- Keeps fingers and cutting slag off the pinion of a rack drive on a gantry cutter. It must come off for service.
- Datum: the pinion's upright axis and the reducer's mounting face. "Out" means away from the rack.
- Pinion: 52 across the teeth, underside 53 down, its end screw down to 59.4. It can back out by 1.6.
- Fixing: the edge of a 10 thick plate, 56 out, from 0 to 10 up. Two M5 threads, 5 up and 22 to each side.
- Separate flat cheeks, 2 thick, close both sides; their outer faces are 34 from the axis.
- The rack's support begins 26.5 from the axis on the rack side and reaches 65 down.
- Fixed bolt heads pass 71 down. A cover stands 66 out; it is screwed on and can be taken off.
- No load but knocks. 180 a year.

With knocks as the only load, 2 mm DC01 is enough, and 180 a year don't pay for a press tool. The guard is one laser-cut strip, 68 wide to match the cheeks, with two bends.

Its upper leg lies flat on the plate's edge and takes two M5 screws in 5.5 holes, so it comes off outwards. The cover leaves only 8 in front of it, too little to draw the screws, so the cover comes off first. From 22 down it slopes in under the pinion. The slope still leaves over 7 to the teeth when the pinion has backed out.

The floor's inside lies 63 down, 3.6 under the end screw. Its outside at 65 passes 6 over the fixed bolt heads. The floor ends 24 from the axis on the rack side, 2.5 short of the rack's support, so nothing rubs as the drive travels.

The cheeks are welded in before powder coating.

The model, in FreeCAD:

```python
"""Pinion guard."""

import FreeCAD as App
import Part
from FreeCAD import Vector

RIGHT = Vector(1, 0, 0)
CLEAR = {3: 3.4, 4: 4.5, 5: 5.5, 6: 6.6, 8: 9, 10: 11, 12: 13.5}  # clearance holes, ISO 273
SHEET = 2  # covers, hoods and cabinets
DRIVE_DROP = 53  # down to the underside of rack and pinion
BASE_T = 10
BASE_X = 56
GUARD_Z = -DRIVE_DROP - 10
GUARD_W, GUARD_SCREWS, GUARD_PATH = 68, (-22, 22), [(BASE_X, BASE_T), (BASE_X, -22), (30, GUARD_Z), (-24, GUARD_Z)]


def drill(shape, points, way, d, depth):
    """Holes in shape, from each point along way."""
    return shape.cut([Part.makeCylinder(d / 2, depth, p, way) for p in points])


def round_corners(shape, points, r):
    """Round the edges of shape whose middles are at points."""
    edges = [e for e in shape.Edges if any(e.CenterOfMass.distanceToPoint(p) < 0.001 for p in points)]
    return shape.makeFillet(r, edges)


def folded(path, t, width):
    """A bent sheet: t thick to the left of path, with right-hand bends of inside radius t."""
    near = [Vector(x, 0, z) for x, z in path]
    runs = [(b - a).normalize() for a, b in zip(near, near[1:])]
    lefts = [Vector(-v.z, 0, v.x) for v in runs]
    far = [near[0] + lefts[0] * t]
    for p, a, b in zip(near[1:], lefts, lefts[1:]):
        far.append(p + (a + b) * (t / (1 + a.dot(b))))
    far.append(near[-1] + lefts[-1] * t)

    section = Part.Face(Part.makePolygon(near + far[::-1] + [near[0]]))
    sheet = section.translated(Vector(0, -width / 2, 0)).extrude(Vector(0, width, 0))
    sheet = round_corners(sheet, near[1:-1], t)
    return round_corners(sheet, far[1:-1], 2 * t)


guard = folded(GUARD_PATH, SHEET, GUARD_W)
guard = drill(guard, [Vector(BASE_X, y, BASE_T / 2) for y in GUARD_SCREWS], RIGHT, CLEAR[5], SHEET)

result = guard
Part.show(result)
```
